The front edge of a crawler's 8 mm aluminium cover is held by only two screws, yet must press evenly on an O-ring. A member on top is to spread their force.

- Datum: midpoint between the two screws, on the cover's top face; x across, y backwards.
- M5 threads in the body below the cover: x = ±36, y = 0.
- Cover edge at y = −6; seal line at y = +6.
- Side rails: their inner faces stand at x = ±61, and the part goes in between them after they are fitted.
- Other parts begin at y = 25.
- Air pressure inside lifts each screw with about 170 N, besides the seal's own squeeze.
- Sewage, grit, regular rinsing.
- Yearly need: 40.

With 72 mm between screws, the thin cover could bow up over the seal. A bar across the edge stiffens it. At 12 mm it is (12/8)³ = 3.4 times as stiff as the same width of cover.

It is 22 mm wide and centred on the screws, so it bears over both the cover's edge and the seal line. Its length is 121.6 mm, which leaves 0.2 mm at each rail: it drops in from above but can't shift sideways.

The material is 6061-T6 flat bar, anodised, with one milled chamfer of 3 mm along the front top edge. Two counterbores 5.5 mm deep sink the M5 heads, so nothing stands up to catch debris. The 6.5 mm left beneath them carries the clamping force.

CAD program (OpenSCAD, mm):

```openscad
// Cross bar. The origin lies on the cover's top face, 105 mm ahead of the datum, so the screws are at y = 105.

$fn = 96;

PLAY = 0.1;
CLEAR_5 = 5.5;
COUNTERBORE_D = 10;
COUNTERBORE_DEEP = 5.5;
BAR_SCREWS = [for (x = [-36, 36]) [x, 105]];
RAIL_IN = 61;
RAIL_T = 12;
RAIL_NOSE = 3;
BAR_FRONT = 94;
BAR_W = 22;
eps = 0.01;


module bar_side() {
    polygon([
        [BAR_FRONT, 0],
        [BAR_FRONT + BAR_W, 0],
        [BAR_FRONT + BAR_W, RAIL_T],
        [BAR_FRONT + RAIL_NOSE, RAIL_T],
        [BAR_FRONT, RAIL_T - RAIL_NOSE]
    ]);
}


module counterbore_hole() {
    translate([0, 0, -eps])
        cylinder(d = CLEAR_5, h = RAIL_T + 2 * eps);
    translate([0, 0, RAIL_T - COUNTERBORE_DEEP])
        cylinder(d = COUNTERBORE_D, h = COUNTERBORE_DEEP + eps);
}


module bar() {
    difference() {
        rotate([90, 0, 90])
            linear_extrude(height = 2 * (RAIL_IN - 2 * PLAY), center = true)
                bar_side();
        for (p = BAR_SCREWS)
            translate([p[0], p[1], 0])
                counterbore_hole();
    }
}


bar();
```
